This piece turns a drawtube's pull into equal inward movement of a chuck's four jaws. Depths are from the chuck's face, at mid-travel; travel is 8 mm either way, under 34.3 kN.

- Bore: 128 mm, front stop at 27.5, rear plate at 86. Ahead of the stop, 77 mm diameter is free up to 16 deep.
- Four jaw hooks at 90°: 30 mm wide, 9.9 thick, on 16 mm necks, ending at 62. Their inner faces slant 13°, 44 mm from the axis at 66 deep and nearer in front.
- Fixed sleeve: 58 mm outside, ending at 45; keep chips out there.
- Drawtube nut: 76 mm collar, 12 long, free to turn, its rear at 66.
- Ring behind it: 113.95 x 12 mm, to be centred; eight M8 screws on 96 mm, 15° either side of each bolt.
- Four M12 bolts pass on 133.4 mm, midway between hooks. 1,000 a year.

The hooks slide under heavy load, so the faces must be hard: 20MnCr5, turned, milled, case hardened and ground, with the threads kept soft.

Four T-slots slant at 13°, with a 30.4 x 10 mm head and an 18.4 mm mouth. They run right through for the cutter. Drilled 6 mm reliefs round the roots of the lips, where the pull bends them. The rim is eased 0.3 mm beside each slot, so that spreading lips do not bind in the bore.

The main disc is 30.5 mm long, which leaves 8 mm to the front stop. An 11 mm skirt behind it lengthens the guide to 41.5 mm and centres the ring; it is cut away behind the slots. The rim has 0.02 mm play.

With its 10 mm nose, the plunger laps the sleeve by 11.5 mm even at the rear end of travel. Flutes of 15 mm clear the bolts.

The model, in build123d:

```python
"""Plunger: z = 0 on the back of its disc, 66 mm deep at mid-travel; z rises toward the chuck's face, a jaw lies along +x."""

import math
from build123d import *

JAWS = 4
JAW_ANGLES = [k * 360 / JAWS for k in range(JAWS)]
BETWEEN = 45  # the mounting bolts lie midway between the jaws
WEDGE = 13
SLOPE = math.tan(math.radians(WEDGE))
EDGE = 0.5  # broken edges
WEDGE_LEAD = 1.5
CAVITY_D = 128
BOLT_PCD = 133.4
HOOK_T = 10
PLUNGER_L, PLUNGER_BORE, PLUNGER_PLAY, FLUTE_D = 30.5, 58.3, 0.02, 15  # the rim is ground to suit the body's bore
NOSE_D, NOSE_L, NOSE_FILLET = 76, 10, 1.2  # the nose laps the cover's sleeve; its ramps pick up the hooks at assembly
SKIRT_L, SKIRT_GAP = 11, 40  # the skirt lengthens the guide and centres the ring; it is cut away behind each slot
EASE_DEEP, EASE_ANGLE, EASE_D = 0.3, 23, 14  # the rim is eased beside each slot, whose lips spread under the pull
WEDGE_R, WEDGE_W, MOUTH_W = 44, 30.4, 18.4  # slot floor's radius at the back; widths of head and mouth
ROOT_D, ROOT_SUNK = 6, 0.2  # drilled reliefs round the roots of the lips
RING_D = 114
RING_PCD = 96
RING_M = 8
RING_TAP = 16
RING_ANGLES = [a + BETWEEN + side for a in JAW_ANGLES for side in (-15, 15)]
COLLAR_D = 76
COLLAR_L = 12
END_PLAY = 0.25
TAPS = {5: 0.8, 6: 1, 8: 1.25, 10: 1.5, 12: 1.75}  # coarse pitches
POINT = 118  # drill point
ROOTS = [(HOOK_T + ROOT_SUNK - ROOT_D / 2, side * WEDGE_W / 2) for side in (1, -1)]
LIP_X = WEDGE_R - SLOPE * PLUNGER_L + HOOK_T / math.cos(math.radians(WEDGE))  # where the lips' undersides meet the plunger's front
EASE_R = (CAVITY_D + EASE_D) / 2 - EASE_DEEP


def polar(r, angle):
    return r * math.cos(math.radians(angle)), r * math.sin(math.radians(angle))


def circle_of(pcd, angles=tuple(a + BETWEEN for a in JAW_ANGLES)):
    return [polar(pcd / 2, a) for a in angles]


def drilled_depth(m, thread):
    return thread + 3 * TAPS[m]


def tapped_hole(m, thread, sink=0, drilled=None):
    """Cutter for a blind tapped hole that runs down from z = 0: thread, core, drill point, countersink."""
    core, depth = round(m - TAPS[m], 1) / 2, drilled or drilled_depth(m, thread)
    tip = depth + core / math.tan(math.radians(POINT / 2))
    mouth = [(sink / 2, 0), (m / 2, (m - sink) / 2)] if sink else [(m / 2, 0)]
    with BuildPart(mode=Mode.PRIVATE) as hole:
        with BuildSketch(Plane.XZ):
            Polygon((0, 0), *mouth, (m / 2, -thread), (core, -thread), (core, -depth), (0, -tip), align=None)
        revolve(axis=Axis.Z)
    return hole.part


def slot_place(angle):
    """A wedge slot's own frame: x is the height above its floor, z runs along it from the plunger's back."""
    return Rot(0, 0, angle) * Pos(WEDGE_R, 0, 0) * Rot(0, -WEDGE, 0)


screw_hole = tapped_hole(RING_M, RING_TAP)
r, tip, seat = (CAVITY_D - PLUNGER_PLAY) / 2, PLUNGER_L + NOSE_L, (COLLAR_D / 2 + END_PLAY, COLLAR_L + END_PLAY)
along = (Align.MIN, Align.CENTER, Align.CENTER)
with BuildPart() as plunger:
    with BuildSketch(Plane.XZ) as section:
        Polygon((seat[0], 0), (RING_D / 2, 0), (RING_D / 2, EDGE - SKIRT_L), (RING_D / 2 + EDGE, -SKIRT_L), (r - EDGE, -SKIRT_L),
                (r, EDGE - SKIRT_L), (r, PLUNGER_L - EDGE), (r - EDGE, PLUNGER_L), (NOSE_D / 2, PLUNGER_L), (NOSE_D / 2, tip - EDGE),
                (NOSE_D / 2 - EDGE, tip), (PLUNGER_BORE / 2 + EDGE, tip), (PLUNGER_BORE / 2, tip - EDGE), (PLUNGER_BORE / 2, seat[1]), seat, align=None)
        fillet(section.vertices().sort_by_distance((NOSE_D / 2, PLUNGER_L))[0], NOSE_FILLET)
    revolve(axis=Axis.Z)
    with Locations([slot_place(a) for a in JAW_ANGLES]):  # slanted T-slots
        Box(HOOK_T, WEDGE_W, 3 * PLUNGER_L, align=along, mode=Mode.SUBTRACT)
        Box(3 * HOOK_T, MOUTH_W, 3 * PLUNGER_L, align=along, mode=Mode.SUBTRACT)
        with Locations(ROOTS):
            Hole(ROOT_D / 2)
    with BuildSketch(Plane.XY.offset(PLUNGER_L)):  # lead-in on the lips
        with PolarLocations(LIP_X - WEDGE_LEAD, JAWS):
            SlotCenterToCenter(WEDGE_W - 2 * WEDGE_LEAD, 4 * WEDGE_LEAD, rotation=90)
    extrude(amount=-WEDGE_LEAD, taper=45, mode=Mode.SUBTRACT)
    with BuildSketch():  # gaps in the skirt
        with PolarLocations(RING_D / 2, JAWS):
            Rectangle(SKIRT_GAP, SKIRT_GAP)
    extrude(amount=-SKIRT_L, mode=Mode.SUBTRACT)
    with BuildSketch():  # the eased stretches of the rim
        with PolarLocations(0, JAWS):
            SlotArc(Edge.make_circle(EASE_R, start_angle=-EASE_ANGLE, end_angle=EASE_ANGLE), EASE_D)
    extrude(amount=PLUNGER_L, both=True, mode=Mode.SUBTRACT)
    with Locations(circle_of(BOLT_PCD)):  # flutes clear the mounting bolts
        Hole(FLUTE_D / 2)
    with Locations([Location(at, (180, 0, 0)) for at in circle_of(RING_PCD, RING_ANGLES)]):
        add(screw_hole, mode=Mode.SUBTRACT)

result = plunger.part
```
